A turning spindle runs in two ball bearings in a housing. This piece closes the lower end and holds the bearings' outer rings. Depths are inward from the housing's end face, and positions are from the spindle's axis.

- Bearing bore: 58 mm. The lower outer ring's face lies 5.85 deep; only the ring outside 54 mm may be touched.
- Spindle: 45 mm across from the end face to 4 deep, then a 48.5 mm shoulder to 6 deep.
- Four M4 countersunk screws at ±26.5, ±23.5, heads below the end face.
- M3 holes at ±32, ±28.5 in the end face stay open.
- The housing will be pocketed to suit; nothing may stand out of its face.
- Outward thrust: 211 N, reversing over 100 times a second.
- The outer rings must never be loose.
- Dust from cut sheet.
- 400 a year.

The cover has to press on a narrow ring 5.85 mm down while the spindle turns inside it. A 3.5 mm plate carries a ring-shaped spigot 2.35 mm long, which adds up to exactly that depth. The spigot is 57.9 mm outside, an easy fit in the bore, and 54 inside, so it touches only the outer ring. The pocket must be cut deeper than 3.5 mm, or the plate would land on its floor before it nips the bearing.

The 46 mm hole leaves 0.5 mm round the spindle, which keeps out coarse dust. The spindle's shoulder also starts 0.5 mm behind the plate.

The outline is a square with bulged sides. It gives metal round the four countersinks, while its rounded corners stay inside the M3 holes. Each screw carries 211 / 4 = 53 N of thrust. The screws are set in thread locker, since the reversing thrust could shake them loose and free the outer rings.

It is milled from 6061 plate, spigot side first.

CAD program (CadQuery, mm):

```python
"""Cover."""

import cadquery as cq

CLEARANCE = {2.5: 2.9, 3: 3.4, 4: 4.5, 5: 5.5, 6: 6.6}
SUNK_HEAD = 2.24
MAIN_BEARING = (45, 58, 7)
PRELOAD = 0.15  # the spacer between the two outer rings is this much longer than the one between the inner rings, which brings the lower outer ring nearer the end face: faced to suit its bearings, it takes up their float and loads them to 200 N
LIP_D = 54
COVER_T = 3.5
COVER_BORE = 46
COVER_SPIGOT = 2.5 - PRELOAD
COVER_SCREWS = [(i * 26.5, k * 23.5) for i, k in ((1, 1), (-1, 1), (-1, -1), (1, -1))]


def cover_outline(grow=0):
    """A square with bulged sides, about the tool axis."""
    side, top, x, z = 36 + grow, 32.5 + grow, 30.5 + grow, 28 + grow
    return [(side, 0, 15), (x, z, 5), (0, top, 30), (-x, z, 5), (-side, 0, 15), (-x, -z, 5), (0, -top, 30), (x, -z, 5)]


COVER_SPIGOT_D = MAIN_BEARING[1] - 0.1

cover = cq.Workplane("XY").polyline([p[:2] for p in cover_outline()]).close().extrude(COVER_T)
for x, y, r in cover_outline():
    cover = cover.edges(cq.selectors.NearestToPointSelector((x, y, COVER_T / 2))).fillet(r)

spigot = (
    cq.Workplane("XY")
    .workplane(offset=COVER_T)
    .circle(COVER_SPIGOT_D / 2)
    .circle(LIP_D / 2)
    .extrude(COVER_SPIGOT)
)

result = (
    cover.union(spigot)
    .faces("<Z")
    .workplane(origin=(0, 0, 0))
    .hole(COVER_BORE)
    .faces("<Z")
    .workplane(origin=(0, 0, 0))
    .pushPoints(COVER_SCREWS)
    .cskHole(CLEARANCE[4], 4 * SUNK_HEAD + 0.2, 90)
)
```
